On each arm of a spraying drone a 210 g motor controller sits on top of a 40 mm tube and must be held down at two places, yet come off in the field with one small key. At each place the controller has a saddle 40 mm wide and 20 mm long along the tube, with an M3 thread in either side, 16 mm above the tube's axis; from 22 mm above the axis the case overhangs the saddle. The fixing sees spray, rinsing and the rotor's vibration, and 2,400 are needed a year.

What holds the controller is a pull from below, so a U-shaped strap goes round the tube and is screwed to the saddle's sides. I cut it by laser from 1.5 mm 5052 sheet, which bends without cracking, and form it round a bar of about 36 mm, since so wide a bend springs open by about a tenth, to the tube's 40 mm.

It is 12 mm wide and stays within the saddle's 20 mm. The lower half follows the tube. The legs then rise straight, 40 mm apart inside, and end 21.5 mm above the axis, 0.5 mm below the overhanging case.

Tube and bend both vary a little, and with round holes the strap could end up loose. The holes are therefore upright slots, 3.4 mm wide and 5.4 mm high. They let each leg be drawn up by as much as the 0.5 mm under the case before its screw is tightened.

CAD program (OpenSCAD, mm):

```openscad
// Controller strap.

$fn = 96;

CLEAR_3 = 3.4;
TUBE_D = 40;
STRAP_W = 12;
STRAP_T = 1.5;
STRAP_TOP = 21.5;
STRAP_SCREW_Z = 16;
STRAP_SLOT = 5.4;

r = TUBE_D / 2;

// round below, straight-sided up to the top
module u_shape(r, top) {
    circle(r);
    translate([-r, 0]) square([2 * r, top]);
}

module slot(length, d) {
    hull()
        for (y = [-1, 1])
            translate([0, y * (length - d) / 2]) circle(d = d);
}

module strap() {
    difference() {
        rotate([90, 0, 90])
            linear_extrude(STRAP_W, center = true)
                difference() {
                    u_shape(r + STRAP_T, STRAP_TOP);
                    u_shape(r, 2 * STRAP_TOP);
                }
        // slots let it be drawn tight
        translate([0, 0, STRAP_SCREW_Z])
            rotate([90, 0, 0])
                linear_extrude(2 * TUBE_D, center = true)
                    slot(STRAP_SLOT, CLEAR_3);
    }
}

strap();
```
